- Seals a welding robot's connector box to the milled face of its cast base, and closes the cable window behind it against dust and splashes (IP54).
- Sizes are from the box's centre, seen from outside.
- The box is a square tube, 140 outside with 4 mm walls and 8 mm outer corner radii. Its open end faces the base.
- Four M5 screws on a 122 mm square pull it down.
- The window is 100 wide and 60 high, with its centre 20 below the datum.
- Fifteen lines pass through: three of 10 mm, three of 7, six of 6.5, two of 8 and one of 19.
- An earth lug is screwed to the bare base face 58 below the datum. It is 11 wide, and its tail runs 19 to one side.
- 600 a year.

A gasket under the tube's rim alone would leave the window open to the inside of the base. I use one full sheet, 140 square, that seals the rim and covers the window as well. It is NBR, 1 mm thick and squeezed to 0.8, and die-cut, since every feature is a plain outline. But only the tube's rim presses it. Round the window a plain sheet would lie loose, and the earth lug's slot comes within 2 mm of the window's edge, so dust and water could creep under the sheet into the box. So it has an adhesive back on the base's side, laid on before the die-cutting. The milled face is wiped free of oil, and the sheet is pressed down on it before the lines go through. A sheet that peels when the box is drawn off is replaced.

Each line has a hole of its own. At the line's diameter the rubber would touch it but not press on it, and the window wouldn't be closed to IP54. So the holes are 1 mm smaller than the lines, and 2 mm smaller for the thickest: 9 mm for the 10 mm lines, 6 for the 7, 5.5 for the 6.5, 7 for the 8 and 17 for the 19. The six thickest motor leads stand in a row at 12 mm pitch, which leaves 3 mm of rubber between the 9 mm holes. The six 6.5 mm lines stand on an 18 mm circle round one of the 8 mm lines, with 2.75 mm of rubber between its hole and theirs. All fifteen holes fall inside the window.

The screw holes are 5.5. A slot 27 x 12 clears the earth lug, so that it sits on bare metal, and leaves 6 mm of rubber to the lower edge.

The model, in CadQuery:

```python
"""Box gasket, drawn as seen from the base: X runs to the left in the view from outside, Y up and Z toward the base."""

import math
import cadquery as cq

CLEARANCE = {3: 3.4, 4: 4.5, 5: 5.5, 6: 6.6, 8: 9, 10: 11, 12: 13.5, 16: 18}
GASKET_T = 1  # flat gaskets, free


def polar(r, angle):
    return r * math.cos(math.radians(angle)), r * math.sin(math.radians(angle))


def ring(pcd, count, start=0):
    return tuple(polar(pcd / 2, start + 360 * k / count) for k in range(count))


def corners(w, h):
    return tuple((u * w / 2, v * h / 2) for u, v in ((1, 1), (-1, 1), (-1, -1), (1, -1)))


POWER_D = {"J1": 10, "J2": 10, "J3": 10, "J4": 7, "J5": 7, "J6": 7}  # screened torsion cable with a brake pair: 4 G 1.5 + 2 x 0.5 mm2, and 4 G 0.5 + 2 x 0.25 mm2
ENCODER_D = 6.5
WELD_D = 19
HOSE_D = 8
BOX_Z = 80
BOX_W = 140
BOX_H = 140
BOX_WALL = 4
PANEL_BOLT_D = 5
PANEL_BOLTS = corners(122, 122)
EARTH_BOLT_Z = 22  # on the bare connector face
LUG_L = 19
LINE_GRIP, WELD_GRIP = 1, 2  # the holes are so much smaller than the lines, and than the welding cable, so that the rubber presses on them
BOX_WAYS = {**{f"{joint} power": (30 - 12 * k, 54, d) for k, (joint, d) in enumerate(POWER_D.items())}, **{f"{joint} encoder": (y - 35, z + 75, ENCODER_D) for joint, (y, z) in zip(POWER_D, ring(18, 6))},
            "control": (-35, 75, HOSE_D), "weld": (6, 77, WELD_D), "gas": (41, 77, HOSE_D)}

part = (
    cq.Workplane("XY")
    .rect(BOX_W, BOX_H)
    .extrude(GASKET_T)  # the upper face has the adhesive back, and sticks to the base
    .edges("|Z")
    .fillet(2 * BOX_WALL)
)
part = part.pushPoints(PANEL_BOLTS).circle(CLEARANCE[PANEL_BOLT_D] / 2).cutThruAll()
for y, z, d in BOX_WAYS.values():
    grip = WELD_GRIP if d == WELD_D else LINE_GRIP
    part = part.pushPoints([(y, z - BOX_Z)]).circle((d - grip) / 2).cutThruAll()
part = part.pushPoints([(LUG_L / 2 - 2, EARTH_BOLT_Z - BOX_Z)]).slot2D(LUG_L - 4 + 12, 12).cutThruAll()  # round the earth lug

result = part
```
